At each end of a benchtop machine's control console, a cheek closes the gap between the console sheet and the base's side member and holds the console on. Take the lower front corner of the side member as datum. The console's outside runs level at height 108 to 23 mm forward, slopes at 45 degrees to 60 forward at height 71, drops to height 31, steps back to 50 forward, and drops to 0. Console and apron are 1.52 mm steel, bent to about 3 mm outside radius. The side member has slots for M4 nuts in its outer face at heights 18 and 90. The load is a hand pressing buttons, some 50 N, and 600 cheeks are needed a year.

The cheek is a flat plate that follows the console's outline, so laser cutting does it all. I use 1.52 mm DC01, the same as the sheets it meets, so that the weld joins equal thicknesses, and coat it with the console afterwards.

Its three front corners have a 3.04 mm radius to match the bends, which leaves no points standing proud. At the rear it runs 15 mm past the front of the side member. Two 4.5 mm holes there, 8 mm behind the member's end, meet the slots at heights 18 and 90.

With no bend and no countersink the plate has no hand, so one part serves both ends.

The part in FreeCAD (millimetres):

```python
"""Console cheek. Y runs to the rear and Z up from the bench; the side member's lower front corner is at Y -250, Z 20."""

import FreeCAD as App
import Part
from FreeCAD import Vector

CLEAR = {3: 3.4, 4: 4.5, 5: 5.5, 6: 6.6, 8: 9.0}
PANEL_T = 1.52
BASE_Z, DECK_Z = 20, 128  # the base stands on rubber feet
SLOT_Z = (38, 110)
NOSE_Y = -310
NOSE_Z = 51
APRON_Y = -300
SLOPE = 37
CHEEK_REAR, CHEEK_SCREW_Y = -235, -242


def console_outline():
    return [(NOSE_Y + SLOPE, DECK_Z), (NOSE_Y, DECK_Z - SLOPE), (NOSE_Y, NOSE_Z)]


outline = [(CHEEK_REAR, DECK_Z), *console_outline(), (APRON_Y, NOSE_Z), (APRON_Y, BASE_Z), (CHEEK_REAR, BASE_Z)]
wire = Part.makePolygon([Vector(0, y, z) for y, z in outline + outline[:1]])
cheek = Part.Face(wire).extrude(Vector(PANEL_T, 0, 0))

corners = [e for e in cheek.Edges if (round(e.CenterOfMass.y), round(e.CenterOfMass.z)) in console_outline()]
cheek = cheek.makeFillet(2 * PANEL_T, corners)

for z in SLOT_Z:
    cheek = cheek.cut(Part.makeCylinder(CLEAR[4] / 2, PANEL_T + 2, Vector(-1, CHEEK_SCREW_Y, z), Vector(1, 0, 0)))

result = cheek
Part.show(result)
```
